A digging bucket has a bent skin that forms its top, back and floor. This part closes it at each end, and one shape serves left and right. Positions are in the side view, from the skin's top front edge.

- The skin's outer face runs through corners at (292, 73) and (318, 220), with outside radii of 60 and 75 mm, and ends at (25, 325).
- A cutting edge continues the floor's line for 85 mm past the skin, lying against its underside.
- A bolt-free wear plate is welded outside, along the lower front corner.
- Two 50 mm square tubes lie across the bucket under its top, centred 40 and 225 mm behind the top's front edge. Their ends are welded to this part, and they lead its load to the ears that the bucket hangs by.
- Stones may load one corner with the full digging force of 22 kN, about 365 mm below the top.
- 40 a year, for work in rubble.

The plate closes the skin and also carries the digging force from the edge up to the top. A flat plate standing on edge does that best, so it is laser-cut from 6 mm S355.

Its outline follows the skin's outer face, radii included, so it covers the skin's whole edge and nothing stands out. Along the floor it runs 45 mm past the skin and stands on the cutting edge, so edge and side are welded directly to each other.

The front edge bows out slightly, with a 200 mm radius in the middle and 20 mm at the upper corner. If one side takes all 22 kN at 365 mm, a section 300 mm deep and 6 mm thick sees about 89 MPa. The plate is symmetrical in its thickness, so the same blank is used on both sides. Its cut edges are broken by 0.25 mm.

CAD program (FreeCAD, mm):

```python
"""Bucket side, in the side view. The origin is the pin that the bucket turns on: the skin's top front edge lies at (-30, 165), and y counts downward."""

import math
import FreeCAD as App
import Part
from FreeCAD import Vector

EDGE_BREAK = 0.25  # brushed onto the cut edges of plates that are too large for the tumbler, before welding and paint
BUCKET_T = 5
BUCKET_SIDE_T = 6
BUCKET_PATH = ((-30, 165), (262, 238, 55), (288, 385, 70), (-5, 490))


def beside(a, b, along):
    """The point so far from a toward b."""
    part = along / span(a, b)
    return a[0] + (b[0] - a[0]) * part, a[1] + (b[1] - a[1]) * part


def span(a, b):
    return math.dist(a[:2], b[:2])


def outline(*corners):
    """A face through corners: (x, y) is sharp, (x, y, r) is rounded."""
    points = [Vector(c[0], c[1], 0) for c in corners]
    bends = []
    for i, corner in enumerate(corners):
        point = points[i]
        if len(corner) == 2:
            bends.append((point,))
            continue
        r = corner[2]
        to_last = (points[i - 1] - point).normalize()
        to_next = (points[(i + 1) % len(points)] - point).normalize()
        half = to_last.getAngle(to_next) / 2
        back = r / math.tan(half)
        inward = (to_last + to_next).normalize()
        middle = point + inward * (r / math.sin(half) - r)
        bends.append((point + to_last * back, middle, point + to_next * back))
    edges = []
    for before, bend in zip(bends[-1:] + bends[:-1], bends):
        edges.append(Part.LineSegment(before[-1], bend[0]).toShape())
        if len(bend) == 3:
            edges.append(Part.Arc(*bend).toShape())
    return Part.Face(Part.Wire(edges))


def cut_edges(plate):
    """The edges round both skins of a flat plate."""
    return [e for e in plate.Edges if e.BoundBox.ZLength < 0.01]


def dressed(blank):
    """A plate with its cut edges broken, for hands, hoses and paint. Its blank is the plate as it leaves the laser."""
    return blank.makeChamfer(EDGE_BREAK, cut_edges(blank))


EDGE_TOP = beside(*BUCKET_PATH[-2:], span(*BUCKET_PATH[-2:]) + 45)

lip, shoulder, heel, toe = BUCKET_PATH
side = outline(
    lip,
    (*shoulder[:2], shoulder[2] + BUCKET_T),
    (*heel[:2], heel[2] + BUCKET_T),
    EDGE_TOP,
    (-55, 385, 200),
    (-48, 185, 20),
).extrude(Vector(0, 0, BUCKET_SIDE_T))

result = dressed(side)
Part.show(result)
```
